A magnetically shaken crawler, small enough for a 3 mm vessel, needs a carrier for three of its wire legs. Positions count from the robot's nose (x) and outward from its axis.

- Hold three wires, 0.025 mm in diameter and 3.25 mm long, with 3.1 mm outside. They leave the outer edge, at 0.5 mm, at x = 0.35, 1.25 and 2.15, 35° outward toward the tail.
- Their free length must start within 0.1 mm of the same point on every leg, since it sets the stiffness.
- Fit between two bars 0.05 mm apart, whose faces cover 0.025 to 0.375 mm from the axis. The roots must stay accessible after the bars are on.
- Let two tabs of a crossing plate pass at the axis, at x = 0.9 and 3.2; each is 0.24 mm long in x and 0.03 mm thick.
- Start at x = 0.2, as the nose is stepped, and end with the body at x = 3.95. Only a spur at the outer edge runs on behind the tail, toward x = 4.05, with its point rounded.
- A second copy faces this one across the axis, in the same plane.
- Each root brings a bending moment of 0.0005 N mm and at most 2 mN of pull, in blood.
- Quantity: 60 a year.

Accessible roots mean that the sockets must lie in the strip outside the bars, from 0.375 to 0.5 mm. A flat plate laser-cut from 0.03 mm 301 spring foil does this, with 0.01 mm for glue on each face.

Each root lies on a ramp at 35°, 0.15 mm inside the edge and 0.1 mm on a lug past it. The socket over the ramp is 0.1 mm wide, so epoxy can surround the wire. The bond is 0.02 mm², and 2 mN stresses it to only 0.1 MPa. The bending moment weighs more: over the 0.25 mm of root it presses on the epoxy with up to 6 × 0.0005 / (0.025 × 0.25²) = 1.9 MPa. Cured epoxy bears tens of MPa, so the root holds. The lug's end fixes where the free length starts. Behind it a half-round notch of 0.25 mm diameter stops creeping epoxy; its bottom is level with the bars' outer faces. 

For the tabs I cut two slots 0.44 mm long, which leaves 0.1 mm at each end for laser scatter. The inner edges of the two copies are only 0.01 mm apart, so each pair needs a trial fit.

The model, in build123d:

```python
"""Side leg plate."""

import math
from collections import namedtuple
from functools import cache
from build123d import *

BODY_LENGTH = 3.95
BODY_SPAN = 1.0  # over the ribs, which are the edges of the plates
BAR = 0.35
FOIL = 0.03  # stock spring foil
BOND = 0.01  # epoxy between a plate and a bar
LEG_PITCH = 0.9
LUG = 0.1  # a leg's root lies on a ramp, which runs on so far past the crest
SOCKET_WIDTH = 0.1  # the slot over the ramp, which takes the root and its epoxy
SOCKET_SPARE = 0.05  # past the wire's end, for the scatter of its cut length
SPUR_ROOT = 0.3  # from the axis; each rib runs out in a spur behind the tail
SPUR_RADIUS = 0.015
TABS = (0.9, 3.2)
TAB_WIDTH, TAB_HEIGHT = 0.24, 0.15
TAB_PLAY = 0.1  # at each side, for the scatter of laser-cut edges
TAB_LEAD_IN = 0.06
SLOT_DEPTH = 0.2
CORNER_RADIUS = 0.05  # of slots and reliefs, a little over the beam's
FACE = FOIL / 2 + BOND + BAR
CREST = BODY_SPAN / 2
Leg = namedtuple("Leg", "curl pivot", defaults=(None, LUG))
Plate = namedtuple("Plate", "nose heel first_root angle length seat notch spur legs")
SIDE = Plate(nose=0.2, heel=BOND / 2, first_root=0.35, angle=35, length=3.1, seat=0.15, notch=0.25, spur=(4.05, CREST), legs=3 * (Leg(),))
LOWER = Plate(nose=0.2, heel=FACE - BAR, first_root=0.3, angle=34, length=3.7, seat=0.1, notch=0.1, spur=(4.4, CREST),
              legs=(Leg((14, 0.3, 1.0)), Leg((11, 0.5, 1.0), pivot=1.0), Leg((4, LUG, 0.3), pivot=0.3)))


def root_place(plate, i):
    """Where a leg's rear edge leaves the crest; x runs along the leg."""
    return Pos(plate.first_root + i * LEG_PITCH, CREST) * Rot(0, 0, plate.angle)


def plate_sketch(plate):
    """A plate, with x from the nose and y outward from the axis: the spine, with a lug, a notch and a socket for each leg; the first socket is open to the nose."""
    lug_run, lug_rise = LUG * math.cos(math.radians(plate.angle)), LUG * math.sin(math.radians(plate.angle))
    with BuildSketch(mode=Mode.PRIVATE) as outline:
        Polygon((plate.nose, plate.heel), (BODY_LENGTH, plate.heel), (BODY_LENGTH, SPUR_ROOT), plate.spur, (BODY_LENGTH, CREST),
                (plate.nose, CREST), align=None)
        fillet(outline.vertices().sort_by(Axis.X)[-1], SPUR_RADIUS)
        fillet(outline.vertices().sort_by_distance((BODY_LENGTH, SPUR_ROOT))[0], CORNER_RADIUS)
        for i in range(len(plate.legs)):
            with Locations(root_place(plate, i).position):
                Polygon((0, 0), (lug_run, 0), (lug_run, lug_rise), align=None)
                with Locations((lug_run + plate.notch / 2, 0)):
                    Circle(plate.notch / 2, mode=Mode.SUBTRACT)
            with Locations(root_place(plate, i) * Pos(0, SOCKET_WIDTH / 2)):
                SlotCenterToCenter(2 * (plate.seat + SOCKET_SPARE), SOCKET_WIDTH, mode=Mode.SUBTRACT)
        with Locations([(x, 0) for x in TABS]):
            if plate is LOWER:
                with Locations((0, plate.heel)):
                    Rectangle(TAB_WIDTH, plate.heel + TAB_HEIGHT, align=(Align.CENTER, Align.MAX))
                    with GridLocations(TAB_WIDTH + 2 * CORNER_RADIUS, 0, 2, 1):
                        Circle(CORNER_RADIUS, mode=Mode.SUBTRACT)
                chamfer(outline.vertices().group_by(Axis.Y)[0], TAB_LEAD_IN)
            else:
                RectangleRounded(TAB_WIDTH + 2 * TAB_PLAY, 2 * SLOT_DEPTH, CORNER_RADIUS, mode=Mode.SUBTRACT)
    return outline.sketch


@cache
def leg_plate(plate):
    with BuildPart() as foil:
        with BuildSketch():
            add(plate_sketch(plate))
        extrude(amount=FOIL)
    return foil.part


result = leg_plate(SIDE)
```
